Each end of an open drive belt has to be gripped under the carriage of a linear module, and must be replaceable on site. Please design the piece that grips it.

The belt is 20 mm wide with round teeth at 5 mm pitch, 2.9 wide and 2 high, pointing down. Its back lies in a shallow channel in the carriage. The tight run pulls with up to 700 N. From the piece's centre, four M4 screws come down through the carriage at ±12.5 mm along the belt and ±15 mm across it, and reach about 9 mm below the carriage's face. Ribs on the carriage leave 39 mm of width. The returning belt passes about 29 mm below that face. The fitter pushes the belt in from one end while the piece hangs loose on its screws. Each module takes two, so 1,000 a year.

Friction alone is a poor way to hold 700 N on a smooth belt, so the teeth do it. Eight grooves at 5 mm pitch share the pull at about 88 N a tooth and make the clamp 40 long.

The grooves are 3.175 wide and 2.2 deep, a little more than the tooth, with round bottoms that a ball mill cuts directly. They are 23.5 long for a 20 mm belt and stop 1.25 mm short of the screw threads, so the metal round each thread stays whole.

The four M4 threads go right through the 10 mm thickness. No loose nuts are needed under the carriage, and the clamp can hang slack while the belt goes in. A width of 38 fits between the ribs with 0.5 mm each side, which also stops the clamp from turning.

It is milled from 6061-T6 flat bar, tumbled to take the edges off, and anodised.

The part in FreeCAD (millimetres):

```python
"""Belt clamp."""

import FreeCAD as App
import Part
from FreeCAD import Vector

MAIN_PITCH = 5
GROOVE = {5: (3.2, 2.2), 3: (1.9, 1.3)}  # by pitch: width, depth
CLAMP_TEETH = 8
CLAMP_W = 38
CLAMP_T = 10
CLAMP_GROOVE = 3.175
GROOVE_L = 23.5
CLAMP_L = CLAMP_TEETH * MAIN_PITCH
CLAMP_HOLES = [(a * 12.5, b * 15) for a in (-1, 1) for b in (-1, 1)]


def slot(length, width, z):
    r = width / 2
    y = length / 2 - r
    return Part.Face(Part.Wire([
        Part.LineSegment(Vector(r, -y, z), Vector(r, y, z)).toShape(),
        Part.Arc(Vector(r, y, z), Vector(0, y + r, z), Vector(-r, y, z)).toShape(),
        Part.LineSegment(Vector(-r, y, z), Vector(-r, -y, z)).toShape(),
        Part.Arc(Vector(-r, -y, z), Vector(0, -y - r, z), Vector(r, -y, z)).toShape(),
    ]))


# for 5M teeth
depth = GROOVE[MAIN_PITCH][1]
groove = slot(GROOVE_L, CLAMP_GROOVE, -depth).extrude(Vector(0, 0, depth))
bottom = [e for e in groove.Edges if e.CenterOfMass.z < -depth + 0.01]
groove = groove.makeFillet(0.49 * CLAMP_GROOVE, bottom)

clamp = Part.makeBox(CLAMP_L, CLAMP_W, CLAMP_T, Vector(-CLAMP_L / 2, -CLAMP_W / 2, -CLAMP_T))
grooves = [
    groove.translated(Vector((i - (CLAMP_TEETH - 1) / 2) * MAIN_PITCH, 0, 0))
    for i in range(CLAMP_TEETH)
]
holes = [Part.makeCylinder(4 / 2, CLAMP_T, Vector(x, y, -CLAMP_T)) for x, y in CLAMP_HOLES]
clamp = clamp.cut(grooves + holes)

result = clamp
Part.show(result)
```
